Behind a robot's face, one piece presses the display forward, carries the head's circuit board and ties both to the head's frame. The datum is the screen's centre on the display's back; depths run rearward. The display is 118.6 x 64.8 x 2.4 mm, and its flex cable leaves 27.7 mm below centre. Foam 1.5 mm thick, squeezed to 1 mm, lies between its front and the screen frame. Screen-frame bosses end 2.7 mm deep at (±62, ±10) and also keep the display from moving sideways. The circuit board lies 5.6 mm deep, with holes at (±46, ±19.5). The head's side frames have their inner faces 28.3 mm out, with 2.5 mm screw holes 7.9 mm deep and 29 mm above and below centre. A child's press on the screen brings 50 N. Dry, indoors, next to warm electronics; 5,000 a year.

Everything in the face hangs on this piece, and it sits beside a warm processor, so I take PC-ABS, which keeps its shape better than plain ABS. It is moulded as a plate 2 mm thick, as wide as the display, so the panel is backed over nearly its whole area when a child presses it.

Ribs above and below, 90 mm long, hold the display's height with 0.1 mm of play at each. They stop 0.5 mm short of its front, so that they never carry the clamping load. The sides need no ribs, because the screen frame's bosses stand there.

An ear on each side steps back to those bosses and takes two screws. Four bosses lift the circuit board 3.6 mm off the plate. A slot of 24 x 4.5 mm passes the flex cable.

Four blocks reach back to the side frames and take screws from the side. They share a 50 N press at the screen's centre at 12.5 N each. At a corner of the display, 59.3 mm out and 32.4 mm up, the nearest block takes 12.5 x (1 + 59.3/28.3 + 32.4/29) = 53 N. On the 7 mm of 2.2 mm screw in the block that is 3.4 MPa on average, and even five times as much at the hole's mouth stays well under the 50 MPa or so at which PC-ABS yields. Their holes lie across the draw, so two slides core them.

CAD program (CadQuery, mm):

```python
"""Display carrier. Presses the display against the bezel, which is the screen's frame, and carries the head's board.
The origin is the robot's: the screen's centre on the display's back lies at (0, -64.2, 168.2); +y runs rearward, +z up."""

import math
import cadquery as cq

RIB = 1.4
DRAFT = 0.75
SMALL = dict(pilot=1.7, clear=2.5, boss=4.4)  # ST2.2 for plastics
X = cq.Vector(1, 0, 0)
Y = cq.Vector(0, 1, 0)

FACE_Z = 168.2
CHEEK_X = 28.3
CARRIER_SCREWS = [(-56.3, FACE_Z + side * 29) for side in (-1, 1)]  # side frame (cheek) to display carrier, as y, z
BEZEL_BACK = -67.6
DISPLAY = (118.6, 64.8, 2.4)
BEZEL_SCREWS, BEZEL_POST = [(x, FACE_Z + z) for x in (-62, 62) for z in (-10, 10)], -61.5
GASKET_FIT = 1
CARRIER_Y, CARRIER_T, CARRIER_EAR = BEZEL_BACK + GASKET_FIT + DISPLAY[2], 2, 14
HOST_Y = -58.6
HOST_HOLES = [(x, z) for x in (-46, 46) for z in (-19.5, 19.5)]
HOST_SCREWS = [(x, FACE_Z + z) for x, z in HOST_HOLES]


def prism(x, z, width, height, r, start, end):
    """A block centred at x, z with rounded corners, that runs from start to end along y."""
    return (
        cq.Workplane("ZX", origin=(x, start, z))
        .rect(height, width)
        .extrude(end - start)
        .edges("|Y")
        .fillet(r)
    )


def drafted(x, z, width, height, r, start, end):
    """The same block, but it narrows by the draft on its way."""
    length = end - start
    inset = length * math.tan(math.radians(DRAFT))
    root = cq.Sketch().rect(height, width).vertices().fillet(r)
    tip = cq.Sketch().rect(height - 2 * inset, width - 2 * inset).vertices().fillet(r - inset)
    return (
        cq.Workplane("ZX", origin=(x, start, z))
        .placeSketch(root, tip.moved(cq.Location(cq.Vector(0, 0, length))))
        .loft(ruled=True)
    )


def rod(start, way, length, d, draft=DRAFT):
    """A round feature of diameter d at start, that widens by the draft along way."""
    return cq.Solid.makeCone(d / 2, d / 2 + length * math.tan(math.radians(draft)), length, cq.Vector(start), way)


def boss(face, way, screw, length):
    """A screw boss whose end lies at face and whose root lies along way."""
    return rod(face, way, length, screw["boss"])


def pilot(face, way, screw, depth):
    return rod(cq.Vector(face) - way * 0.01, way, depth, screw["pilot"] + 0.1, -DRAFT)


def clearance(foot, way, screw, length=3):
    return rod(cq.Vector(foot) - way * 0.01, way, length, screw["clear"])


back, wide, high = CARRIER_Y + CARRIER_T, DISPLAY[0] / 2, DISPLAY[1] / 2
carrier = prism(0, FACE_Z, 2 * wide, 2 * (high + 1.2), 9, CARRIER_Y, back)

for side in (-1, 1):
    # locates the display
    carrier = carrier.union(
        prism(0, FACE_Z + side * (high + 0.65), 90, 1.1, 0.3, CARRIER_Y - DISPLAY[2] + 0.5, CARRIER_Y)
    )
    for reach, start, end in ((0, back, BEZEL_POST), (5.4, BEZEL_POST, BEZEL_POST + RIB)):  # the ear's step, and the ear
        carrier = carrier.union(
            prism(side * (wide + (reach - 2) / 2), FACE_Z, reach + 2, 2 * CARRIER_EAR, 0.5, start, end)
        )
    for y, z in CARRIER_SCREWS:
        carrier = carrier.union(drafted(side * (CHEEK_X - 3.75), z, 7.5, 4.4, 0.5, back - 0.5, y + 2.6))
        carrier = carrier.cut(pilot((side * CHEEK_X, y, z), X * -side, SMALL, 8))

for x, z in HOST_SCREWS:
    carrier = carrier.union(cq.Workplane(obj=boss((x, HOST_Y, z), Y * -1, SMALL, HOST_Y - back + 0.5)))
    carrier = carrier.cut(pilot((x, HOST_Y, z), Y * -1, SMALL, 6))
for x, z in BEZEL_SCREWS:
    carrier = carrier.cut(clearance((x, BEZEL_POST, z), Y, SMALL))

flex_way = prism(0, FACE_Z - 27.75, 24, 4.5, 1, CARRIER_Y, back)
result = carrier.cut(flex_way)
```
